- Purpose: join a suction gripper to a robot's tool flange and pass compressed air through the middle.
- Above: a flange to ISO 9409-1-160, with a 100 mm recess 8 deep, M12 threads every 30° at radius 80, and one 12 mm dowel standing 10 mm proud in that circle. Air at 6 bar comes out at the centre, inside an O-ring that needs a flat face.
- Below: a flat manifold, 320 × 100 mm, lies against the part, centred, with its length towards the dowel. Four M8 × 40 screws come up through its 28 mm thickness on a 120 × 34 rectangle. Its air inlet is central, with an O-ring of its own.
- Three thin wires come through the flange at radius 67, 17 mm behind the centre and 65 to the right, seen from above with the dowel in front, and must carry on downwards.
- Load: 13 kg of gripper and a 30 kg carton, swung hard.
- It counts towards the arm's payload.
- 1,000 a year.

Weight here is taken from the payload. In aluminium 6061-T6 the disc weighs about 2 kg, against nearly 6 in steel, and 43 kg of load doesn't ask for more. It is turned and drilled.

The disc matches the flange at 200 mm. A spigot of 99.94 mm fills the recess to 0.1 short of its floor, so the outer faces meet first and the O-ring is still squeezed. An 8 mm hole carries the air straight through.

Thickness follows from the screws. Six M12 go up into the flange, and four of their heads would lie under the manifold, so all are sunk 13 mm. With 9 mm left to clamp, the disc is 22 thick. That also gives the manifold's M8 screws 12 mm of thread.

A 12.05 mm hole takes the dowel and fixes the gripper's direction. A 6.5 mm hole for the wires comes out beside the manifold, not under it.

The model, in build123d:

```python
"""Gripper adapter."""

import math
from collections import namedtuple
from build123d import *

X, Y, Z = Vector(1, 0, 0), Vector(0, 1, 0), Vector(0, 0, 1)
STOCK = 3  # on cast faces that are machined
SLIP = 0.06
SLOT_TRAVEL = 1  # what a dowel's slot is longer than wide
PITCH = {3: 0.5, 4: 0.7, 5: 0.8, 6: 1, 8: 1.25, 10: 1.5, 12: 1.75, 14: 2, 16: 2, 24: 3}
CLEARANCE = {3: 3.4, 4: 4.5, 5: 5.5, 6: 6.6, 8: 9, 10: 11, 12: 13.5, 16: 17.5, 24: 26}  # ISO 273
COUNTERBORE = {4: 8, 5: 11, 6: 11, 8: 15, 10: 18, 12: 20, 16: 26, 24: 40}  # DIN 974
FLANGE_D = 200
FLANGE_CIRCLE = 160
FLANGE_RECESS = 100
FLANGE_RECESS_DEPTH = 8
FLANGE_DOWEL = 12
SLIP_RING_R = 67
WIRE_WAY_D = 6.5
ADAPTER_T = 22
MANIFOLD_SIZE = (320, 100, 28)
GALLERY_Y = 34
Bore = namedtuple("Bore", "at d depth lead above", defaults=(0, 0, STOCK + 1))  # depth 0: a round face
Flat = namedtuple("Flat", "at length width above", defaults=(STOCK + 1,))
Drill = namedtuple("Drill", "at d depth tap tap_depth pitch ream sink", defaults=(0, 0, 0, False, 0))
Slot = namedtuple("Slot", "at d depth")  # for a dowel; it runs along the x of its seat
Lead = namedtuple("Lead", "at d lead")  # the chamfer of a bore that is cut from its other end
Groove = namedtuple("Groove", "at d width inner", defaults=(0,))  # in a bore's wall, below its seat; with an inner diameter, in a face
Screws = namedtuple("Screws", "size length grip sunk seats")
CUT = Mode.SUBTRACT
WAYS = {"x": X, "y": Y, "z": Z}


def polar(r, angle, centre=(0, 0)):
    return centre[0] + r * math.cos(math.radians(angle)), centre[1] + r * math.sin(math.radians(angle))


def spot(axis, uv, level):
    """The point at that level on an axis; uv are the other two coordinates, in the order x, y, z."""
    u, v = uv[:2]
    return Vector({"x": (level, u, v), "y": (u, level, v), "z": (u, v, level)}[axis])


def seat(origin, way):
    """A plane that faces that way."""
    way = Vector(way).normalized()
    across = Y if abs(way.X) > 0.9 else X
    return Plane(Vector(origin), x_dir=across - way * across.dot(way), z_dir=way)


def seats(axis, level, points, side=1):
    return [seat(spot(axis, p, level), WAYS[axis] * side) for p in points]


def circle_of(r, angles, centre=(0, 0), first=0):
    """Points on a circle: at the given angles, or so many, evenly."""
    angles = [first + 360 * k / angles for k in range(angles)] if isinstance(angles, int) else angles
    return [polar(r, a, centre) for a in angles]


def corners_of(length, width, r=0, centre=(0, 0)):
    return [(centre[0] + i * length / 2, centre[1] + j * width / 2, r) for i, j in ((-1, -1), (1, -1), (1, 1), (-1, 1))]


def rounded(corners):
    """A closed outline as (start, middle of the arc or None, end), with its corners rounded or chamfered."""
    turns = []
    for before, corner, after in zip([corners[-1], *corners], corners, [*corners[1:], corners[0]]):
        p, edge = Vector(corner[:2]), corner[2] if len(corner) > 2 else 0
        a, b = (Vector(before[:2]) - p).normalized(), (Vector(after[:2]) - p).normalized()
        half = math.radians(a.get_angle(b)) / 2
        back = edge / math.tan(half) if edge > 0 else -edge
        turns.append((p + a * back, p + (a + b).normalized() * (edge / math.sin(half) - edge) if edge > 0 else None, p + b * back))
    return linked(turns)


def wrapped(circles, inset=0):
    """The outline of a band round circles (u, v, r), given anticlockwise."""
    normals = [math.degrees(math.atan2(b[1] - a[1], b[0] - a[0]) - math.acos((a[2] - b[2]) / math.dist(a[:2], b[:2])))
               for a, b in zip(circles, [*circles[1:], circles[0]])]
    return linked([[Vector(polar(c[2] - inset, start + (end - start) % 360 * share, c)) for share in (0, 0.5, 1)]
                   for c, start, end in zip(circles, [normals[-1], *normals], normals)])


def linked(turns):
    path = []
    for turn, following in zip(turns, [*turns[1:], turns[0]]):
        path += [tuple(turn), (turn[2], None, following[0])]
    return [tuple(p and (p.X, p.Y) for p in leg) for leg in path if (leg[0] - leg[2]).length > 1e-6]


def legs_of(outline):
    return outline if isinstance(outline[0][0], tuple) else rounded(outline)


def sketch(outline, place):
    """The face inside an outline; place turns its (u, v) into a point."""
    return Face(Wire([Edge.make_three_point_arc(place(a), place(m), place(b)) if m else Edge.make_line(place(a), place(b)) for a, m, b in legs_of(outline)]))


def section(axis, level, outline):
    return sketch(outline, lambda p: spot(axis, p, level))


def turned(axis, profile, centre=(0, 0), mode=Mode.ADD):
    """Revolves a profile of (radius, level) about an axis through the centre."""
    revolve(sketch(profile, lambda p: spot(axis, (centre[0], centre[1] - p[0]), p[1])), Axis(spot(axis, centre, 0), WAYS[axis]), mode=mode)


def band(inner, outer, z0, z1, edge=0):
    return [(inner, z0, edge if inner else 0), (outer, z0, edge), (outer, z1, edge), (inner, z1, edge if inner else 0)]


def slot_outline(r):
    return wrapped([(SLOT_TRAVEL / 2, 0, r), (-SLOT_TRAVEL / 2, 0, r)])


def cutter(cut):
    """The room that a cut clears."""
    if isinstance(cut, Flat):
        return Solid.make_box(cut.length, cut.width, cut.above).moved(cut.at.location * Pos(-cut.length / 2, -cut.width / 2))
    r = cut.d / 2
    if isinstance(cut, Slot):
        return Solid.extrude(section("z", -cut.depth, slot_outline(r)), Z * (cut.depth + 1)).moved(cut.at.location)
    if isinstance(cut, Bore):
        mouth = [(r, -cut.lead), (r + cut.lead, 0)] if cut.lead else []
        profile = [(0, -cut.depth), (r, -cut.depth), *mouth, (r + cut.lead, cut.above), (0, cut.above)]
    elif isinstance(cut, Lead):
        profile = [(0, -cut.lead - 1), (r - 1, -cut.lead - 1), (r + cut.lead, 0), (0, 0)]
    elif isinstance(cut, Groove):
        profile = band(cut.inner / 2, r, -cut.width, 0)
    else:
        thread = [(r, -cut.tap_depth), (cut.tap / 2, -cut.tap_depth)] if cut.tap else []
        countersink = [(r, r - cut.sink / 2), (cut.sink / 2, 0)] if cut.sink else []
        profile = [(0, -cut.depth - r / math.tan(math.radians(59))), (r, -cut.depth), *thread, *countersink, (max(cut.d, cut.tap, cut.sink) / 2, 1), (0, 1)]
    return Solid.revolve(section("y", 0, profile), 360, Axis.Z).moved(cut.at.location)


def machine(cuts):
    """Faces first, then bores, then holes."""
    for kind in (Flat, Bore, Lead, Groove, Slot, Drill):
        if tools := [cutter(cut) for cut in cuts if isinstance(cut, kind)]:
            add(tools, mode=CUT)


def tap(at, size, depth):
    return Drill(at, round(size - PITCH[size], 1), depth + 3 * PITCH[size], size, depth, PITCH[size])


def tapped(screws):
    return [tap(s.offset(-screws.grip), screws.size, screws.length - screws.grip + 2 * PITCH[screws.size]) for s in screws.seats]


def cleared(screws):
    """Clearance holes, counterbored or spot-faced where the heads are sunk."""
    return [*[Drill(s.offset(screws.sunk), CLEARANCE[screws.size], screws.sunk + screws.grip + 1) for s in screws.seats],
            *[Bore(s, COUNTERBORE[screws.size], above=screws.sunk + 1) for s in screws.seats if screws.sunk]]


def dowelled(places, d, depth):
    return [Drill(s, d, depth, ream=True) for s in places]


def tip_radius(gear):
    return gear.module * (gear.teeth / 2 + 1 + gear.shift)


def cut_teeth(gear):
    """Cuts the gaps of an involute gear, 20 degrees; a tooth points along x."""
    pressure, pitch, tip = math.radians(20), gear.module * gear.teeth / 2, tip_radius(gear)
    base, root = pitch * math.cos(pressure), tip - 2.25 * gear.module
    thick = gear.module * (math.pi / 2 + 2 * gear.shift * math.tan(pressure)) - gear.backlash
    involute = lambda angle: math.tan(angle) - angle
    half = lambda r: math.degrees(thick / 2 / pitch + involute(pressure) - involute(math.acos(min(base / r, 1))))
    foot, legs = max(base, root), []
    radii = (foot, (2 * foot + tip) / 3, tip + 0.1)
    for k in range(gear.teeth):
        rising, falling = ([Vector(polar(r, 360 * k / gear.teeth + side * half(r))) for r in (root, *radii)] for side in (-1, 1))
        legs += [(rising[0], None, rising[1]), rising[1:], falling[:0:-1], (falling[1], None, falling[0])]
    teeth = section("z", gear.z0, linked(legs))
    extrude(Face(Wire.make_circle(tip + 2, Plane.XY.offset(gear.z0)), [teeth.outer_wire()]), gear.z1 - gear.z0, dir=Z, mode=CUT)


MANIFOLD_UNDER = -ADAPTER_T - MANIFOLD_SIZE[2]
ADAPTER_BOLTS = Screws(12, 25, 9, ADAPTER_T - 9, seats("z", -9, circle_of(FLANGE_CIRCLE / 2, 6, first=30), -1))
MANIFOLD_BOLTS = Screws(8, 40, MANIFOLD_SIZE[2], 0, seats("z", MANIFOLD_UNDER, corners_of(120, GALLERY_Y), -1))
TOOL_WIRE_WAY = polar(SLIP_RING_R, 195)  # y and x of the wires' hole
ADAPTER_PROFILE = [(FLANGE_D / 2, -ADAPTER_T, -1), (FLANGE_D / 2, 0, -1), ((FLANGE_RECESS - SLIP) / 2, 0),
                   ((FLANGE_RECESS - SLIP) / 2, FLANGE_RECESS_DEPTH - 0.1, -1), (4, FLANGE_RECESS_DEPTH - 0.1), (4, -ADAPTER_T)]
ADAPTER_CUTS = [*cleared(ADAPTER_BOLTS), *tapped(MANIFOLD_BOLTS), *dowelled(seats("z", 0, [(FLANGE_CIRCLE / 2, 0)]), FLANGE_DOWEL + 0.05, 12),
                Drill(seat((*TOOL_WIRE_WAY[::-1], 0), Z), WIRE_WAY_D, ADAPTER_T + 1)]
profile = ADAPTER_PROFILE
cuts = ADAPTER_CUTS
gear = None

with BuildPart() as piece:
    turned("z", profile)
    if gear:
        cut_teeth(gear)
    machine(cuts)

result = piece.part
```
